Each jaw of a pack gripper hangs from two rail carriages. One pad joins the jaw's aluminium blade to one carriage. x runs back from the blade's rear face, y along the blade from the carriage's centre line.

- Carriage above the pad: four M6 threads, 8 mm deep, at x = 24 and 74, y = ±17.5.
- Blade: 10 mm thick, welded along x = 0.
- Two ribs, 6 mm thick and 94 mm long in x, are welded underneath at y = ±46.
- On one pad of each jaw, a link turns on an M6 shoulder screw at x = 14, y = −36, put in from above.
- The jaw's tipping moment of 550 N·m is shared by its two pads.
- The carriages must sit flat, or they bind.
- Four pads per gripper, 1,200 a year.

The ribs set the outline. They span 98 mm over their outer faces and are 94 mm long, so a rectangle of 104 × 100 mm leaves an edge for the welds.

It is laser-cut from 15 mm 5052-H32, an alloy that welds to the blade and keeps useful strength beside the seam. Half the tipping moment, 275 N·m, acts on screw rows 50 mm apart. That is 5.5 kN a row, or 2.75 kN for each M6 screw. The ribs underneath keep the pad from bending.

The holes are drilled only after the jaw has been welded, because welding would pull the pattern out of place. They are 6.6 mm, so the carriages can settle before the screws are tightened.

A top left as rolled does not give the carriages their flat seat: welding can pull it out by some tenths of a millimetre, where a carriage allows a few hundredths. So the plate has 3 mm to spare. After welding, before the holes are drilled, the tops of a jaw's two pads are milled in one setting down to 12 mm, flush with the blade's top edge. The cutter passes over that edge too, because the carriages reach over it by 3 mm. The seam between pad and blade runs underneath, where the milling leaves it whole.

The M6 thread for the link goes through every pad, although only one in two uses it. One piece then fits all four places.

The model, in OpenSCAD:

```openscad
// Jaw pad.

$fn = 96;

CLEARANCE = 6.6;  // through holes for M6 screws
GUIDE_Y = 122;
BLOCK_X = 59;
BLOCK_SPOTS = [for (x = [-25, 25], y = [-17.5, 17.5]) [x, y]];
BLADE_T = 10;
JAW_PAD = [100, 104];
JAW_PAD_T = 12;
LEVER_ARM = 86;
LINK_PIN = [8, 10, 6, 11];
LINK_SPOT = [14, LEVER_ARM - GUIDE_Y];  // on a jaw's pad
eps = 0.01;

module through_hole(d) {
    translate([0, 0, -eps])
        cylinder(d = d, h = JAW_PAD_T + 2 * eps);
}

difference() {
    translate([0, -JAW_PAD[1] / 2, 0])
        cube([JAW_PAD[0], JAW_PAD[1], JAW_PAD_T]);

    // Jaw screws
    translate([BLOCK_X - BLADE_T, 0, 0])
        for (spot = BLOCK_SPOTS)
            translate(spot) through_hole(CLEARANCE);

    // Link thread
    translate(LINK_SPOT) through_hole(LINK_PIN[2]);
}
```
